Inside a metal jack housing, eight wire contacts and a circuit board need an insulating holder. Datum: centre of the port's face; x sideways, y rearward, z up, in mm.

- Housing room: |x| 6.4, |z| 6.2 at y 9, where stops face rearward, widening 0.6° towards the rear. Between and above the stops, |x| 4.9 is free from z −2.2 to 7.15, forward to y 1.6, but a plug, up to z 2.7, reaches back to y 8.2.
- Board: 10.6 × 12.2 × 1.6, upper corners cut by 1.5, front face at y 10.2.
- Contacts: 0.5 wire at 1.02 pitch. They leave the board between z 3.8 and 5.2, run forward at z 5.9, fold, and slope back to tips at y 9, z 1.0. The tips rest under light load; a plug lifts them by about 0.5.
- Strip springs 0.2 thick lie on the side walls at y 10.2 to 11.8 and must be clamped there. Ahead of that they bow inwards, by 0.12 at y 9.
- 1,000 V between contacts and housing.
- V-0 plastic, −20 to +70 °C.

Quantity: 500,000 a year.

The holder is an insulator with fine slots, moulded in PA6 V0 and parted at the board's seat.

A plate from y 9 to 11.8 stands on the housing's stops. The board sits 1.6 mm deep in it, with a plastic rim at its sides and top. The plate is 12.3 mm wide, and each side has two crush ribs 0.2 mm high under its spring, at z ±0.6. They press the 0.2 mm spring on the wall with 6.35 + 0.2 − 6.41 = 0.14 mm of squeeze at y 10.2, and 0.12 mm at y 11.8. A moulded width that varies by ±0.05 mm a side leaves 0.07 to 0.19 mm, so the springs stay clamped and the ribs aren't crushed flat. Plain sides on a 12.5 mm plate would squeeze by only 0.02 to 0.04 mm, which that variation can lose, and the springs could lie loose. The springs go in on the holder, with their edges pinched inwards past the housing's rim. The front edges are chamfered to lead in.

In front, a comb has eight slots 0.6 mm wide. Their floors carry the tips, and the 0.42 mm walls between them keep the wires apart. Each slot leaves the wire about 0.85 mm to rise at its front, more than the 0.5 mm of lift. Above the comb a window lets the wires through without touching, so they can spring all the way from the board.

A roof 0.9 mm thick at its root and 0.76 mm at its front edge reaches forward to y 2.1 and insulates the folds from the housing.

The model, in OpenSCAD:

```openscad
// Contact carrier.

$fn = 96;

height = 18.4;
top = height / 2;
draft = 0.6;
gap = 0.1;
front_wall = 1.6;
plug_stop = 8.2;
stop_back = 9;
contact_pitch = 1.02;
cheek_z = 6.2;
room_x = 6.4;
room_z = 7.15;
carrier_x = 4.9;
wire_d = 0.5;
leg_angle = 27;
tip_y = 9;
fold_r = 1.25;
fold_y = 4.6;
crown_z = 5.9;
comb_top = 3.2;
contact_xs = [for (i = [0:7]) (i - 3.5) * contact_pitch];
leaf_t = 0.2;
rib_h = 0.2;
rib_w = 0.4;
rib_z = 0.6;
board_y = 10.2;
board_t = 1.6;
board_back = board_y + board_t;
board_x = 5.3;
board_z = cheek_z - gap;
board_corner = 1.5;
tongue_x = carrier_x - gap;
tongue_z = room_z - gap / 2;
eps = 0.01;

cheek = room_x - leaf_t - gap / 2;
comb_y = plug_stop + gap;
apex = fold_y - fold_r / tan(leg_angle / 2);
tip_z = crown_z - (tip_y - apex) * tan(leg_angle);
rest = tip_z - wire_d / 2 * cos(leg_angle);
comb_bottom = rest - 0.8;
slot_top = comb_top - 0.7;

// The corners of a symmetric outline from those of its half.
function both_sides(half) =
    concat(half, [for (i = [len(half) - 1:-1:0]) [-half[i][0], half[i][1]]]);

// An outline (x, z), extruded from y0 to y1.
module slab(y0, y1) {
    translate([0, y1, 0])
        rotate([90, 0, 0])
            linear_extrude(y1 - y0)
                children();
}

// plate on the plug's stops; its sides stand clear of the shield springs, so that the ribs have room to crush
module plate() {
    slab(stop_back, board_back) {
        square([2 * cheek, 2 * board_z], center = true);
        translate([-tongue_x, 0])
            square([2 * tongue_x, tongue_z]);
    }
}

// crush ribs press the shield springs on the housing
module ribs() {
    slab(board_y, board_back)
        for (z = [-rib_z, rib_z])
            translate([0, z])
                square([2 * (cheek + rib_h), rib_w], center = true);
}

// a rim keeps the board's sides and top from the zinc; the bottom is open
module board() {
    slab(board_y, board_back + eps)
        offset(delta = gap)
            polygon(both_sides([
                [board_x, -board_z],
                [board_x, board_z - board_corner],
                [board_x - board_corner, board_z]
            ]));
}

// the sides lead in, and leave the springs' bows free
module lead_in() {
    lead = 0.3;
    linear_extrude(2 * top, center = true)
        polygon([
            [cheek - lead - eps * lead / (board_y - stop_back), stop_back - eps],
            [cheek + eps, stop_back - eps],
            [cheek, board_y]
        ]);
}

// roof over the contacts
module roof() {
    size = [2 * tongue_x, tongue_z - cheek_z];
    length = stop_back - front_wall - 0.5;
    inset = length * tan(draft);
    translate([0, stop_back, (cheek_z + tongue_z) / 2])
        rotate([90, 0, 0])
            hull() {
                linear_extrude(length, scale = [1 - 2 * inset / size[0], 1 - 2 * inset / size[1]])
                    square(size, center = true);
                translate([0, 0, -eps])
                    linear_extrude(eps)
                        square(size, center = true);
            }
}

// comb: the tips rest on the floors of its slots
module comb() {
    slab(comb_y, stop_back + eps)
        translate([-tongue_x, comb_bottom])
            square([2 * tongue_x, comb_top - comb_bottom]);
}

module slots() {
    slab(comb_y - eps, board_y + eps)
        for (x = contact_xs)
            translate([x, (rest + slot_top) / 2])
                square([wire_d + gap, slot_top - rest], center = true);
}

// a window lets the contacts spring from the board
module window() {
    slab(comb_y, board_y + eps)
        polygon(both_sides([[4.2, comb_top], [4.2, cheek_z - 1.2], [3, cheek_z]]));
}

module carrier() {
    difference() {
        union() {
            difference() {
                union() {
                    plate();
                    ribs();
                }
                board();
                lead_in();
                mirror([1, 0, 0]) lead_in();
            }
            roof();
            comb();
        }
        slots();
        window();
    }
}

carrier();
```
